An angle sensor reads a small magnet that turns with a steering shaft. Design the piece that joins magnet and shaft, for 200 a year.

Heights are from the shaft's end face.
- The shaft is steel, 17 mm in diameter, with an 8 mm hole 7 mm deep in its end.
- The magnet is a disc 6 mm in diameter and 3 mm thick, magnetised across its diameter.
- The sensor's face is 9.5 mm up and needs a 1.5 mm gap to the magnet. The space round the piece is 28 mm across.
- Steel closer than 4 mm to the magnet would weaken its field at the sensor.
- The shaft turns less than one turn each way, slowly. The only load is the magnet's own pull.

The magnet's top must stand 8 mm above the shaft, and its underside at least 4 mm from steel. A head 8 mm high with a 3 mm deep pocket satisfies both: the magnet lies flush with the top, and 5 mm of holder separates it from the shaft.

That only works if the holder itself is non-magnetic. Brass C360 is, and it turns cleanly from bar in one short operation.

The head is 12 mm across, which leaves nearly 3 mm of wall round the magnet. Below it, a 7.9 mm stem, 6 mm long, centres the piece in the shaft's 8 mm hole. The extra 1 mm of hole depth lets the head seat on the end face. Stem and 6.1 mm pocket each have 0.1 mm of play for adhesive, which is enough because no torque passes through.

The part in build123d (millimetres):

```python
"""Magnet holder."""

from build123d import *

RUN = 0.1
LEAD_IN = 0.5
SENSOR_MAGNET = (6, 3)
HOLDER_HEAD, HOLDER_STEM = (12, 8), (8, 6)  # diameter and length; brass keeps the magnet 5 clear of the steel


def outline(corners, plane=Plane.XY):
    """A closed sketch through corners (x, y), rounded where a corner is (x, y, radius)."""
    with BuildSketch(plane) as sketch:
        Polygon(*[corner[:2] for corner in corners], align=None)
        for x, y, radius in (corner for corner in corners if len(corner) == 3):
            fillet(sketch.vertices().sort_by_distance((x, y, 0))[0], radius)
    return sketch.sketch


def half_section(corners):
    """The sketch that is revolved about Z: corners are (radius, z)."""
    return outline(corners, Plane.XZ)


def circles(centres, diameter, plane=Plane.XY):
    with BuildSketch(plane) as sketch:
        with Locations(*centres):
            Circle(diameter / 2)
    return sketch.sketch


def level(z):
    return Plane.XY.offset(z)


def sleeve(bore, outside, z0, z1, outer=LEAD_IN):
    """Half section of a ring with lead-ins on all four edges."""
    a, b, lead = bore / 2, outside / 2, LEAD_IN
    return [(a + lead, z0), (b - outer, z0), (b, z0 + outer), (b, z1 - outer), (b - outer, z1), (a + lead, z1), (a, z1 - lead), (a, z0 + lead)]


MAGNET_HOLDER = [(0, -HOLDER_STEM[1]), *sleeve(0, HOLDER_STEM[0] - RUN, -HOLDER_STEM[1], 0)[1:3], ((HOLDER_STEM[0] - RUN) / 2, 0), (HOLDER_HEAD[0] / 2, 0),
                 *sleeve(0, HOLDER_HEAD[0], 0, HOLDER_HEAD[1])[3:5], (0, HOLDER_HEAD[1])]

with BuildPart() as holder:
    revolve(half_section(MAGNET_HOLDER), Axis.Z)
    extrude(circles([(0, 0)], SENSOR_MAGNET[0] + RUN, level(HOLDER_HEAD[1])), -SENSOR_MAGNET[1], mode=Mode.SUBTRACT)

result = holder.part
```
